This is the rear half of a disinfection robot's body cover. Heights are from the floor, angles from the front about the robot's axis.

- It meets a front half at the plane through the axis: radius 222 mm above 400 mm, flaring to 259 mm at 252 mm, where it ends 1 to 3 mm above the rounded edge of the base's cover. The deck's edge is at 1,124 mm.
- At ±114° a filter drawer with a front 128 mm wide, from 413 to 483 mm high, pulls out. Above it an air duct 112 mm wide draws room air in between 500 and 675 mm.
- The cleaned air of both ducts leaves at the back.
- Brackets inside have M3 threads at 140°, 180° and 220°, 416 mm high, and at 140° and 220°, 1,036 mm high.
- Two fixed handle blocks pass through at the sides, centred at 1,082 mm, 24 mm high, from 1 to 53 mm behind the axis. The cover must come off with them in place.
- Wiped daily; 300 a year.

At 300 a year a cover 870 mm tall doesn't pay for an injection mould, so it is vacuum formed in ABS, routed and painted. The tool with its ends has about twice the area that it covers, so the 3 mm wall takes a 6 mm sheet. Splitting the body at its widest line lets this half leave its tool to the rear without undercuts.

- **Drawers:** 130 × 72 mm openings leave a 1 mm gap all round.
- **Intakes:** a rounded patch of 4.5 mm holes, centred at 560 mm, lies wholly over each duct.
- **Outlet:** two columns of 24 slots, each 46 × 5 mm, give about 108 cm² for both air streams.
- **Handle blocks:** a closed hole would trap the shell. Each opening therefore runs forward to the seam as a notch 25.5 mm high, and the shell pulls straight back once the drawers are out and the handle bar, which runs round the back, is off its blocks.
- **Screws:** five 3.4 mm holes, three low and two high, match the brackets.

Drawer openings and intakes are routed square to each air cleaner, so their edges lie parallel to the drawer's way out.

The part in FreeCAD (millimetres):

```python
"""Rear shell."""

import math
import FreeCAD as App
import Part
from FreeCAD import Vector

CLEAR = {3: 3.4, 4: 4.5, 5: 5.5, 6: 6.6, 8: 9.0}  # ISO 273 medium
SIDES = (-1, 1)
WALL = 3
SEAM = 0.5
SLOT_Z = (252, 282)
BODY_R = 222
FLARE_R, FLARE_TOP = 259, 400
RIM_Z = 1124
CLEANER_AZIMUTH = 114
DRAWER_W = 130
DRAWER_Z = (412, 484)
INTAKE_Z, INTAKE, INTAKE_CORNER, INTAKE_PITCH, INTAKE_D = 560, (104, 112), 24, 7.5, 4.5
REAR_GRILLE_Z, REAR_GRILLE_ROWS, GRILLE_PITCH, GRILLE_SLOT = 445, 24, 12, (46, 5)
REAR_SCREWS = ((140, 180, 220), (140, 220))  # at the shelf and at the top plate
HANDLE_Z = 1082
HANDLE_BLOCK_Y, HANDLE_BLOCK_T = (1, 53), 24
BRACKET_DROP = 19
SHELF_Z = (392, 397)
TOP_Z = (1055, 1060)


def sin(angle):
    return math.sin(math.radians(angle))


def radial(azimuth, radius, z):
    """A place on an upright cylinder: its z points outward, its y up."""
    turn = App.Placement(Vector(0, 0, 0), App.Rotation(Vector(0, 0, 1), azimuth))
    return turn * App.Placement(Vector(0, -radius, z), App.Rotation(Vector(1, 0, 0), 90))


def height_of(span):
    return span[1] - span[0]


def holes(places, diameter, depth):
    """Holes that run from each place along its -z."""
    hole = Part.makeCylinder(diameter / 2, depth, Vector(0, 0, -depth))
    return [hole.transformed(place.toMatrix()) for place in places]


def rounded_block(x, y, width, height, radius, length=100):
    """A block centred on x, y with rounded upright edges."""
    block = Part.makeBox(width, height, length, Vector(x - width / 2, y - height / 2, 0))
    return block.makeFillet(radius, [e for e in block.Edges if e.BoundBox.ZLength > length / 2])


def body_solid(inset=0, low=SLOT_Z[0], high=RIM_Z - SEAM):
    """The body with its flared foot, inset from the outside."""
    flare = ((FLARE_R - BODY_R) ** 2 + (FLARE_TOP - SLOT_Z[0]) ** 2) / (2 * (FLARE_R - BODY_R))
    radius = flare + inset
    foot = BODY_R + flare - math.sqrt(radius ** 2 - (FLARE_TOP - low) ** 2)
    half = math.asin((FLARE_TOP - low) / radius) / 2
    start, end = Vector(BODY_R - inset, 0, FLARE_TOP), Vector(foot, 0, low)
    middle = Vector(BODY_R + flare - radius * math.cos(half), 0, FLARE_TOP - radius * math.sin(half))
    outline = Part.makePolygon([start, Vector(BODY_R - inset, 0, high), Vector(0, 0, high), Vector(0, 0, low), end])
    profile = Part.Wire(outline.Edges + [Part.Arc(end, middle, start).toShape()])
    return Part.Face(profile).revolve(Vector(0, 0, 0), Vector(0, 0, 1), 360)


def slot(x, y, width, height, length=100):
    r = height / 2
    left, right = x - width / 2 + r, x + width / 2 - r
    wire = Part.Wire([
        Part.LineSegment(Vector(left, y - r, 0), Vector(right, y - r, 0)).toShape(),
        Part.Arc(Vector(right, y - r, 0), Vector(right + r, y, 0), Vector(right, y + r, 0)).toShape(),
        Part.LineSegment(Vector(right, y + r, 0), Vector(left, y + r, 0)).toShape(),
        Part.Arc(Vector(left, y + r, 0), Vector(left - r, y, 0), Vector(left, y - r, 0)).toShape(),
    ])
    return Part.Face(wire).extrude(Vector(0, 0, length))


def grille(low, rows):
    return [slot(side * (GRILLE_SLOT[0] / 2 + 3), low + k * GRILLE_PITCH, *GRILLE_SLOT) for side in SIDES for k in range(rows)]


def drawer_mouth():
    return rounded_block(0, sum(DRAWER_Z) / 2, DRAWER_W, height_of(DRAWER_Z), 4)


def intake_holes():
    """Staggered holes that fill a rounded patch over the drawer."""
    spots = [((i + j % 2 / 2) * INTAKE_PITCH, j * INTAKE_PITCH * sin(60)) for j in range(-9, 10) for i in range(-9, 10)]
    return [(x, INTAKE_Z + z) for x, z in spots if math.hypot(*(max(abs(v) - size / 2 + INTAKE_CORNER, 0) for v, size in zip((x, z), INTAKE))) < INTAKE_CORNER - INTAKE_D / 2]


def handle_notch(side):
    """Runs from a handle block to the seam, so that the rear shell draws off; seen square to the air cleaner."""
    end = (BODY_R - WALL) * sin(90 + math.degrees(math.asin(HANDLE_BLOCK_Y[1] / (BODY_R - WALL))) - CLEANER_AZIMUTH) + 1.5
    return rounded_block(side * (end - 32), HANDLE_Z, 64, HANDLE_BLOCK_T + 1.5, 2.1)


def rear_screws(radius):
    return [radial(a, radius, z) for row, z in zip(REAR_SCREWS, (SHELF_Z[1] + BRACKET_DROP, TOP_Z[0] - BRACKET_DROP)) for a in row]


skin, room, mouth, notches = body_solid(), body_solid(WALL), drawer_mouth(), [handle_notch(side) for side in SIDES]
outlet = grille(REAR_GRILLE_Z, REAR_GRILLE_ROWS)
rear = Part.makeBox(2 * FLARE_R + 2, FLARE_R + 1, RIM_Z, Vector(-FLARE_R - 1, SEAM / 2, 0))
shell = skin.cut(room).common(rear)
for side, notch in zip(SIDES, notches):
    intake = [Part.makeCylinder(INTAKE_D / 2, 100, Vector(x, z, 0)) for x, z in intake_holes()]
    place = radial(side * CLEANER_AZIMUTH, 150, 0).toMatrix()
    shell = shell.cut([tool.transformed(place) for tool in [mouth, notch] + intake])
place = radial(180, 150, 0).toMatrix()
shell = shell.cut([tool.transformed(place) for tool in outlet])
shell = shell.cut(holes(rear_screws(BODY_R + 1), CLEAR[3], 6))

result = shell
Part.show(result)
```
